Two sealed ball bearings 6017 (85 x 130 x 22 mm) carry the hub of a pipe facer, which turns at 31 rpm. Their outer rings bear on either side of a 3 mm web in the housing. We need a part that fills the space between the inner rings, and the same part again between the rear bearing and the rear cutter disc, which clamps the whole row against the hub's shoulder.

From that shoulder to the disc's seat on the hub is 50 mm. The hub is 85.02 mm in diameter. The inner rings are 99.4 mm outside, with chamfers of 1 mm at the bore; the seals begin beyond them and mustn't be touched.

The largest thrust on the disc is 39.6 kN, from full oil pressure on the pipe. Assume that all of it can pass through this part. Each facer takes two, so 300 a year.

Two bearings take 44 of the 50 mm, which leaves 3 mm for each of two equal rings. The one between the bearings must also match the 3 mm web between the outer rings. If it were shorter, clamping would pull the inner rings together and load the balls sideways.

Length is therefore the size that matters. The rings are turned from S235 tube and parted at 3.8 mm, and the parted faces are ground parallel, each ring to the length that its place needs.

A rear ring of 3 mm wouldn't surely clamp the row. Each bearing may be up to 0.2 mm narrower than its 22 mm, so the row could end 0.4 mm short of the disc's seat, and the disc would then land on the hub alone. The rear ring is therefore ground to 0.01 to 0.03 mm more than the depth measured from the hub's seat to the rear inner ring. With the narrowest bearings that comes to 3.43 mm, which leaves 0.37 mm for grinding both faces and for the tolerances of hub and web. The ring between the bearings is ground to 3 mm, to match the web. The model below shows the ring as parted, the same for both places. New bearings need a new rear ring, ground to a new measurement.

The bore is 85.2 mm and slides over the hub without a press. The outside is 95 mm, 2.2 mm inside the inner ring's edge all round, so the ring stays off the seals.

Inside the bearing's chamfer, a band 4 mm wide remains in contact, about 1,140 mm². Under 39.6 kN it carries 35 MPa, which plain mild steel stands easily. The four M10 screws that hold the disc press on the rear ring too, with about 45 kN each at most, even in grade 10.9. With the thrust that makes 220 kN and 193 MPa, still below the 235 MPa at which S235 yields.

The part in OpenSCAD (millimetres):

```openscad
// Hub spacer. One lies between the inner rings; through the other the rear disc clamps them.

$fn = 96;

eps = 0.01;
disc_z = 40;
hub_d = 85;
bearing_z = [-37, -12];
hub_neck = 95;

bore = hub_d + 0.2;
outside = hub_neck;
stock = 0.8;  // ground off to fit: one ring to the housing's web, the other to the depth measured behind the rear bearing
length = disc_z + bearing_z[0] + stock;  // as parted

difference() {
    cylinder(d = outside, h = length);
    translate([0, 0, -eps])
        cylinder(d = bore, h = length + 2 * eps);
}
```
